To locate the foot of a removable cabinet cover, 1,600 of these are needed a year, each fixed inside the cover's 1.5 mm steel wall and dropping into a slot as the cover is lowered. The slot is 8.8 × 5.5 mm, long side square to the wall, with its centre 10 mm from the wall's inner face, in a 4 mm floor sheet whose underside is level with the wall's lower edge. The cover can be lifted only 6 mm before it is drawn away, a person may push the wall outward with 200 N at each slot, and the fit must allow for a folded and welded cover.

A flat piece standing edge-on to the wall puts its full depth against the push. I laser cut it from 4 mm S235, weld it to the wall along 34 mm of height, and leave it to be powder coated with the cover.

The tongue is 8 mm wide, so it has 0.4 mm a side in the direction that locates the wall and 0.75 mm a side across its thickness, both in bare metal. A coat of about 0.08 mm on tongue and slot alike leaves 0.24 and 0.59 mm. A folded and welded wall can stray by more than 0.24 mm, so I clamp the wall to the tabs and weld them with their tongues held in a jig whose slots have the floor's centres but measure only 8.2 × 4.5 mm. That lets a tongue stray by 0.1 and 0.25 mm, less than the coat leaves. The tongue's tip is chamfered 1 mm to find the slot.

It ends level with the floor's underside. A 4 mm lift therefore frees it, within the 6 mm available. The shoulder stays 1 mm above the floor, so the tab doesn't carry the cover.

At 200 N and a 3 mm lever, the tongue sees 600 / 42.7 = 14 MPa. A sloping top edge trims the inner corner.

The model, in CadQuery:

```python
"""Cover tab. Stands edge-on inside the end cover; its tongue drops into the cabinet floor.
Drawn flat: x runs inward from the wall's inner face and y runs up, with the wall's lower edge at y = 158."""

import cadquery as cq

CABINET_Z = 158
FLOOR_T = 4
FLOOR_Z = CABINET_Z + FLOOR_T
COVER_TONGUE = (6, 14)  # from the cover's wall

near, far = COVER_TONGUE
tab = (
    cq.Workplane("XY")
    .polyline([
        (0, FLOOR_Z + 1),
        (near, FLOOR_Z + 1),
        (near, CABINET_Z + 1),
        (near + 1, CABINET_Z),
        (far - 1, CABINET_Z),
        (far, CABINET_Z + 1),
        (far, FLOOR_Z + 15),
        (near, FLOOR_Z + 35),
        (0, FLOOR_Z + 35),
    ])
    .close()
    .extrude(FLOOR_T)
)

result = tab
```
